Where a black steel tube stands on a black steel plate, the joint line shows. We want a trim ring to cover it all round.

The tube is 50 × 100 mm outside with 3 mm corner radii, powder coated and upright. The ring is pushed on over the tube's lower end before the plate is screwed on, and ends up lying on the plate. It has to hold itself in place without glue or tools, and it mustn't scratch the coating.

Seen from the front, the ring may be up to 67 mm wide. It carries no load. It lives in dry rooms, gets dusted and is knocked by vacuum cleaners now and then. Quantity: 2,000 a year, matt black.

A ring that grips a coated tube without marking it should be soft and a little too small. I mould it in black TPE; 2,000 a year carries a small two-part mould.

At the top edge the bore is 49.4 × 99.4 mm, so the ring stretches 0.3 mm a side over the tube. Below that the bore opens by 1 degree, which lets it leave the core and puts the grip at the upper edge, where a gap would show.

Outside it is 61 × 111 mm and 5 mm high, inside the 67 mm allowed. A 4.5 mm chamfer at 45 degrees makes a slope that sheds dust. It leaves a 0.5 mm upright land at the bottom and a flat 1.3 mm wide at the top, so neither edge runs out to a feather that would mould badly or tear.

CAD program (CadQuery, mm):

```python
"""Collar. A soft trim ring that grips the tube and covers its joint with the base."""

import math

import cadquery as cq

COLUMN_W = 50
COLUMN_R = 3
COLUMN_D = 100
RIM, COLLAR_H, COLLAR_SLOPE, COLLAR_R = 5.5, 5, 4.5, 6
COLLAR_GRIP, DRAFT = 0.3, 1  # a side, stretched over the tube

# The opening is tightest at the top and widens by the draft towards the bottom
flare = COLLAR_H * math.tan(math.radians(DRAFT))
opening = (
    cq.Sketch()
    .rect(
        COLUMN_W - 2 * COLLAR_GRIP + 2 * flare,
        COLUMN_D - 2 * COLLAR_GRIP + 2 * flare,
    )
    .vertices()
    .fillet(COLUMN_R - COLLAR_GRIP + flare)
)
bore = cq.Workplane("XY").placeSketch(opening).extrude(COLLAR_H, taper=DRAFT)

collar = (
    cq.Workplane("XY")
    .rect(COLUMN_W + 2 * RIM, COLUMN_D + 2 * RIM)
    .extrude(COLLAR_H)
    .edges("|Z")
    .fillet(COLLAR_R)
    .faces(">Z")
    .edges()
    .chamfer(COLLAR_SLOPE)
    .cut(bore)
)

result = collar
```
